A thumb presses this latch 3 mm down to free the dust bin at the back of a floor robot, and it must lock by itself when the bin is pushed forward again; 60,000 a year, in dust. In mm from the robot's centre on the floor (y rearward, z up), it slides in a guide 22.5 wide between y 143.5 and the bin's rear wall at y 148.7, under a cover from z 68.2 to 70.3 with a slot of 10.4 × 3 at y 145 and a 3.6 wide notch forward to y 141.5; the wall has a 16.5 wide window from z 47 up and its outer face is at y 150.9. A spring, 5 inside, pushes up at z 46 with 2 to 3 N, and the robot's catch, front face y 146.35, lower edge z 70.7, pulls with up to 25 N.

Acetal slides dry on the bin's plastic, and one moulding holds all the functions. A plate 22 mm wide and 2.6 mm thick runs from z 46 to 68.2, where its shoulders stop under the cover.

A nose 10 mm wide goes on through the slot to z 72.6. It overlaps the catch by 1.9 mm and clears it by 1.1 mm when pressed. The 25 N bends it at the cover with only about 3 MPa.

The nose's front slopes at 32°, so closing takes about 3 N × tan 32° = 1.9 N plus friction. A 3 mm wide tongue carries the slope down to z 70.2, below the catch's edge.

The thumb's ledge, 16 mm wide at z 50, reaches y 150.7 and stops on the window's sill after 3 mm. Since the thumb presses behind the spring's line, runners at both sides reach back to the rear wall and keep the plate from tilting. A short peg centres the spring.

The model, in FreeCAD:

```python
"""Bin latch. The thumb presses its ledge down; its nose rides under the robot's catch when the bin is pushed home.

Here y counts from the plate's middle, 145 behind the robot's centre; z counts from the floor.
"""

import math
import FreeCAD as App
import Part
from FreeCAD import Vector

WALL = 2.2
DRAFT = 1.0
DEEP_DRAFT = 0.6
BIN_R = 151.3
BIN_WALL = 2.4
BIN_RIM = 68.2
LATCH_Y = 145
LATCH_HALF = 11
LATCH_T = 2.6
LATCH_Z = (46, 72.6)
THUMB_HALF = 8
THUMB_Z = 50
THUMB_FACE = 5.7
LATCH_RAMP = 32


def tan(angle):
    return math.tan(math.radians(angle))


def rect(x0, x1, z0, z1, y, r=0):
    """A rectangular wire across y, its corners rounded by r."""
    if not r:
        return Part.makePolygon([Vector(x0, y, z0), Vector(x1, y, z0), Vector(x1, y, z1), Vector(x0, y, z1), Vector(x0, y, z0)])
    m = r * (1 - math.sqrt(0.5))
    corners = [
        (Vector(x0, y, z0 + r), Vector(x0 + m, y, z0 + m), Vector(x0 + r, y, z0)),
        (Vector(x1 - r, y, z0), Vector(x1 - m, y, z0 + m), Vector(x1, y, z0 + r)),
        (Vector(x1, y, z1 - r), Vector(x1 - m, y, z1 - m), Vector(x1 - r, y, z1)),
        (Vector(x0 + r, y, z1), Vector(x0 + m, y, z1 - m), Vector(x0, y, z1 - r)),
    ]
    edges = []
    for corner, following in zip(corners, corners[1:] + corners[:1]):
        edges.append(Part.Arc(*corner).toShape())
        edges.append(Part.LineSegment(corner[2], following[0]).toShape())
    return Part.Wire(edges)


def drafted(x0, x1, z0, z1, y0, y1, draft, r=0):
    """A rectangular block from y0 to y1, narrowing by the draft on the way."""
    s = (y1 - y0) * tan(draft)
    start = rect(x0, x1, z0, z1, y0, r)
    end = rect(x0 + s, x1 - s, z0 + s, z1 - s, y1, r - s if r else 0)
    return Part.makeLoft([start, end], True, True)


def prism(points, way):
    return Part.Face(Part.makePolygon(points + points[:1])).extrude(way)


(z0, z1), t, hook, nose = LATCH_Z, LATCH_T / 2, THUMB_HALF / 2 + 1, LATCH_T / 2 + 1.9
ramp = lambda y: (y, z1 - (t - 0.6 - y) * tan(LATCH_RAMP))

half = [(1.5, z0 - 4), (2, z0), (LATCH_HALF, z0), (LATCH_HALF, BIN_RIM), (hook, BIN_RIM), (hook, z1)]
outline = half + [(-x, z) for x, z in reversed(half)]
latch = prism([Vector(x, -t, z) for x, z in outline], Vector(0, LATCH_T, 0))

catch = [(-t, BIN_RIM - 1), (-nose, BIN_RIM + 1), (-nose, z1), (-t, z1)]
latch = latch.fuse(prism([Vector(-1.5, y, z) for y, z in catch], Vector(3, 0, 0)))

# lead-in
lead_in = [ramp(-nose), ramp(t - 0.6), (-nose, z1)]
latch = latch.cut(prism([Vector(-hook, y, z) for y, z in lead_in], Vector(2 * hook, 0, 0)))

# runners
runner_face = BIN_R - BIN_WALL - 0.3 - LATCH_Y
runners = [
    drafted(x0, x1, z0, BIN_RIM, t, runner_face, DRAFT)
    for x0, x1 in ((THUMB_HALF + 1, LATCH_HALF), (-LATCH_HALF, -THUMB_HALF - 1))
]

thumb = drafted(-THUMB_HALF, THUMB_HALF, THUMB_Z, THUMB_Z + WALL, t, THUMB_FACE, DEEP_DRAFT, 0.5)

result = latch.multiFuse(runners + [thumb]).removeSplitter()
Part.show(result)
```
